Wanted: the piece that turns a trigger's push into a step of a caulking gun's plain rod. It must grip the rod when pushed forward and slide back freely along it when let go.

All heights are from the rod's axis. The rod is 8 mm thick, of zinc-plated steel at 30 HRC. The trigger's round nose pushes the piece from behind, 20 to 21 mm up, with 1,200 N. At rest the piece stands square to the rod, against that nose and against the trigger's web 9 mm below the axis. A return spring, 12 mm across, presses on its front, 13.5 mm up. It works in a housing 19 mm wide inside and open at the top.

Assume that dry steel on steel gives a friction of at least 0.15. The gun must last 44,000 squeezes. Dust and damp get in. 200,000 a year.

A flat plate with a close hole does both jobs: square, it slides; pushed off-centre, it cocks and its hole's edges bite.

Thickness pulls two ways. With a hole of 8.2 mm and 4.5 mm of plate, the bite points are 4.85 mm apart along the rod. The friction needed is 4.85 / (2 x 20) = 0.12, below 0.15; a 6 mm plate would need 0.16. Strength sets the other limit. The bite points push the hole's top and bottom apart with 1,200 x 21 / 4.85 = 5,200 N. Beside the hole, half of the push's moment is left, less that of the friction at one bite point: 1,200 x 21 / 2 - 600 x 4 = 10,200 Nmm. The nominal stress there is 10,200 / (10.2 x 4.5² / 6) + 5,200 / (10.2 x 4.5) = 410 MPa. At 3 mm, with the bite points 3.5 mm apart, it would be 900 MPa. The hole's edge can double these: 820 MPa is safe, but 1,800 MPa is above the yield of about 1,450 MPa at 50 HRC.

The plate is stamped from C45, hardened well above the rod so that it bites, and zinc plated mechanically: the hydrogen from electroplating could crack so hard a steel under load. The hole is pierced small and then shaved, for a true size and sharp edges.

It is 18.4 mm wide, which leaves 0.3 mm a side. It reaches 9 mm below the axis to rest on the web, and 30 mm above. Its corners are rounded by 3 mm.

CAD program (CadQuery, mm):

```python
"""Drive plate."""

import cadquery as cq

HANDLE_T = 1.5
HANDLE_WIDTH = 22
SIDE_PLAY = 0.3
TRIGGER_WIDTH = HANDLE_WIDTH - 2 * (HANDLE_T + SIDE_PLAY)
PLATE_WIDTH, PLATE_CORNER = TRIGGER_WIDTH, 3
DRIVE_T, DRIVE_HOLE, DRIVE_TOP, DRIVE_BOTTOM = 4.5, 8.2, 30, -9  # the hole is shaved

plate = (
    cq.Workplane("YZ")
    .center(0, (DRIVE_TOP + DRIVE_BOTTOM) / 2)
    .rect(PLATE_WIDTH, DRIVE_TOP - DRIVE_BOTTOM)
    .extrude(DRIVE_T)
    .edges("|X")
    .fillet(PLATE_CORNER)
)
hole = cq.Workplane("YZ").circle(DRIVE_HOLE / 2).extrude(DRIVE_T)

result = plate.cut(hole)
```
